- Links a trigger's stem to the four finger straps in a toy hand, travelling 15 mm down.
- Zero point: the stem's axis, at the height where the return spring pushes up. The palm looks to -y.
- Stem: a 3.0 neck, with a flat head, 5.4 along x and 3.0 along y, whose underside is at z = 3. The part must go on over the head by hand, and then hold against the spring.
- Spring: 7 outside, 2.8 to 8 N.
- Strap eyes: holes of 3.2, 1.2 thick, centred at y = -3.2, z = 34.5 and x = -32, -12, 8, 28. They drop on from behind, and a bar keeps them there from y = -1.6; its tongues, one behind each eye's way, reach down to z = 18.
- Guide ribs at x = ±7.5, 1 thick: front ones up to y = -5.85, rear ones from y = 4.75.
- Two posts, 7.3 across with their fins, at x = -22 and 18, z = 30.5, must stay clear.
- Worst load: 67 N, all on one outer strap.
- 200,000 needed yearly.

The worst case is the strap 32 mm off the axis: 67 N there makes 2,144 N mm of twist. I answer it with two runners 24 mm long on the front face, which press on the ribs with 89 N and have 0.15 mm of play.

The body is a 1.8 mm PP plate that spreads from the stem to four short arms. The posts stand between the arms. Each arm has a plain 3 mm peg. At 67 N acting 0.6 mm above its root, a peg sees about 15 MPa, half of yield.

The straps pull 3.2 mm in front of the stem, so the part also wants to tip. Two walls reach back to y = 4.5 and run along the rear ribs to prevent that.

A flange 3 mm thick takes the spring. Its 3.3 mm notch passes the stem's head edgewise. After a quarter turn the head lies across the notch and bears about 1 mm on each side. The notch is open toward the palm, so the mould forms it without a slide.

The model, in build123d:

```python
"""Slider. The origin is on the stem's axis, 192 below the brief's zero point; the axes point the same way."""

import math
from build123d import *

FRONT, REAR = -1, 1
DRAFT = 1
RIB, PLAY = 1, 0.25  # inner ribs; running play a side
LEAD = 0.3  # lead-in chamfers
BEYOND = 25  # further toward the palm than the slider reaches
STROKE, OVERTRAVEL = 13, 2  # the index finger meets the thumb; the rest of the way to the stop takes up 1.2 of play and stretches the drive into a pinch of 2 N
TRAVEL = STROKE + OVERTRAVEL
BLADE_D = 5.4
TUBE_Z = 109.5
TUBE_LONG = 50.5
FINGER_PITCH = 20
FINGER_X = -2
FINGERS = {"little": (23, 26), "ring": (31, 30), "middle": (36, 30), "index": (31, 30)}  # first and middle segment, axis to axis
STRAP_OFFSET = 3.2
EYE_THICK = 1.2
EYE_Z = 226.5
PEG_D = 3
BAR_THICK = 3.2
KEEPER_Z = EYE_Z - TRAVEL - PEG_D / 2
BAR_BACK = BAR_THICK / 2
SPRING_FITTED = 32
SPRING_Z = TUBE_Z + TUBE_LONG
FLANGE_Z, FLANGE_THICK, NOTCH_WIDE = SPRING_Z + SPRING_FITTED, 3, 3.3
SLIDER_THICK, SLIDER_SHOULDER_Z, SLIDER_TOP, ARM_WIDE = 1.8, 213, 218, 8
SLIDER_HOLES, SLIDER_HOLE_D = [(-16, 210), (15, 210), (0, 209)], 8
RAIL_X, RAIL_THICK, RAIL_Y, RAIL_TOP = 7.5, 1.2, 4.5, KEEPER_Z - 1
RUNNER, RUNNER_PLAY = 1.5, 0.15  # two runners keep the slider square when one finger pulls alone
SLIDER_FACE = -STRAP_OFFSET - EYE_THICK / 2  # that the eyes lie on
SLIDER_Y = SLIDER_FACE - SLIDER_THICK
FINGER_XS = [FINGER_X + (k - 1.5) * FINGER_PITCH for k in range(len(FINGERS))]
LOW = (Align.CENTER, Align.MIN)
STANDING = (Align.CENTER, Align.CENTER, Align.MIN)


def tan(degrees):
    return math.tan(math.radians(degrees))


def panel(wide, z0, z1, x=0):
    """A rectangle from z0 to z1, as seen from the palm side."""
    with BuildSketch() as plan:
        with Locations((x, z0)):
            Rectangle(wide, z1 - z0, align=LOW)
    return plan.sketch


def slab(plan, side, deep, edge=0, y=0, angle=DRAFT):
    """The plan, drawn from y toward that side with draft, its far edge rounded."""
    with BuildPart() as body:
        with BuildSketch(Plane.XZ.offset(-y)):
            add(plan)
        extrude(amount=deep, dir=(0, side, 0))
        ends = body.faces().filter_by(Plane.XZ)
        draft([f for f in body.faces() if f not in ends], Plane((0, y, 0), z_dir=(0, side, 0)), angle)
        if edge:
            fillet(body.edges().group_by(Axis.Y)[0 if side < 0 else -1], edge)
    return body.part


def post(diameter, places, side, y=0, deep=BEYOND, angle=DRAFT):
    """Round posts at places (x, z) that have this diameter at y and widen toward that side."""
    with BuildPart() as posts:
        with Locations(*[Plane((x, y, z), z_dir=(0, side, 0)) for x, z in places]):
            if angle:
                Cone(diameter / 2, diameter / 2 + deep * tan(angle), deep, align=STANDING)
            else:
                Cylinder(diameter / 2, deep, align=STANDING)
    return posts.part


def notch():
    """The slot in the slider's flange that passes the stem's head; it is open toward the palm."""
    return slab(panel(NOTCH_WIDE, FLANGE_Z - 1, FLANGE_Z + FLANGE_THICK + 0.1), FRONT, BEYOND, y=BLADE_D / 2 + PLAY, angle=-DRAFT / 2)


left, right, foot = FINGER_XS[0] - ARM_WIDE / 2, FINGER_XS[-1] + ARM_WIDE / 2, RAIL_X + RAIL_THICK / 2
with BuildSketch() as walls:
    add(panel(2 * foot, FLANGE_Z, RAIL_TOP))
    add(panel(2 * (foot - RAIL_THICK), FLANGE_Z + FLANGE_THICK, SLIDER_TOP), mode=Mode.SUBTRACT)
with BuildPart() as pegs:
    add(post(PEG_D, [(x, EYE_Z) for x in FINGER_XS], REAR, SLIDER_FACE, -BAR_BACK - PLAY - SLIDER_FACE, 0))
    chamfer(pegs.edges().group_by(Axis.Y)[-1], 2 * LEAD)
with BuildPart() as slider:
    with BuildSketch(Plane.XZ.offset(-SLIDER_Y)) as plate:
        Polygon((foot + 1, FLANGE_Z - FLANGE_THICK), (right, SLIDER_SHOULDER_Z), (right, SLIDER_TOP), (left, SLIDER_TOP), (left, SLIDER_SHOULDER_Z), (-foot - 1, FLANGE_Z - FLANGE_THICK), align=None)
        with Locations(*[(x, (SLIDER_TOP + EYE_Z) / 2) for x in FINGER_XS]):
            SlotCenterToCenter(EYE_Z - SLIDER_TOP, ARM_WIDE, rotation=90)
        with Locations(*SLIDER_HOLES):
            Circle(SLIDER_HOLE_D / 2, mode=Mode.SUBTRACT)
        fillet(plate.vertices().filter_by(lambda v: abs(v.Y - SLIDER_SHOULDER_Z) < 0.01), 3)
    extrude(amount=-SLIDER_THICK)
    add([slab(walls.sketch, REAR, RAIL_Y - SLIDER_FACE, y=SLIDER_FACE, angle=DRAFT / 2), pegs.part])
    add(notch(), mode=Mode.SUBTRACT)
    for s in (-1, 1):
        with Locations((s * (RAIL_X - (RIB + RUNNER) / 2 - RUNNER_PLAY), SLIDER_Y, FLANGE_Z + 1)):
            Box(RUNNER, RUNNER, SLIDER_TOP - FLANGE_Z - 2, align=(Align.CENTER, Align.MAX, Align.MIN))

result = slider.part
```
